A test rover's frame is in two halves that twist about a lengthwise steel pin. This part is the bearing at each end of the pin's housing.

- Housing: aluminium, bore 38 mm, 120 mm long, 55.9 mm outside. One bearing goes in from each end, and grease fills the space between.
- Pin: 29.9 mm.
- Thrust faces, 50 mm across: one stands 4 mm off the housing's front end, the other 4.3 mm off its rear end.
- Motion: ±15°, slow and irregular.
- Load: 3.1 kN across each bearing, doubled by bumps; 1 kN along the pin when the vehicle is towed.
- Abrasive sand outside, behind a seal.
- Two a year.

Slow rocking under load suits a greased plain bearing, since balls would keep working the same few spots. I turn it from phosphor bronze, with bore and seat in one chucking so that they are concentric.

The body is 30 mm long. At 6.2 kN in a bump the pressure is 6200/(30 × 30) = 6.9 MPa, low for this bronze, and 60 mm of the housing stays free for grease. The outside is 38.08 mm, a press fit in the 38 mm bore, with a slim lead at its tip to start it straight. Pressing closes the bore, but only by about 0.04 mm, so I turn it to 29.8 mm to leave the reamer something to cut. Both bushes are reamed in line to 30 mm afterwards, which leaves the pin 0.1 mm.

A flange 50 mm across and 4 mm thick takes the thrust. Outside the bore's 1 mm chamfer it has about 1160 mm², so towing puts less than 1 MPa on it. The same bush serves both ends, and the rear gap leaves 0.3 mm of end play.

The model, in FreeCAD:

```python
"""Pivot bush."""

import FreeCAD as App
import Part
from FreeCAD import Vector

LEAD = 0.5  # lead-in chamfer
PIVOT_D = 30  # the bore as reamed after pressing in; it is turned to 29.8 first
BUSH_D = 38
BUSH_L = 30
BUSH_FLANGE_D = 50
BUSH_FLANGE_T = 4
BUSH_PRESS = 0.08


def half_section(*points):
    """The face of a turned piece, from (radius, z) corners."""
    corners = [Vector(radius, 0, z) for radius, z in points]
    return Part.Face(Part.makePolygon(corners + corners[:1]))


bore, r, flange = PIVOT_D / 2, (BUSH_D + BUSH_PRESS) / 2, BUSH_FLANGE_D / 2
section = half_section((bore + LEAD, -BUSH_L), (r - LEAD, -BUSH_L), (r, 1.5 - BUSH_L), (r, 0), (flange, 0), (flange, BUSH_FLANGE_T),
                       (bore + 1, BUSH_FLANGE_T), (bore, BUSH_FLANGE_T - 1), (bore, LEAD - BUSH_L))

result = section.revolve(Vector(0, 0, 0), Vector(0, 0, 1), 360)
Part.show(result)
```
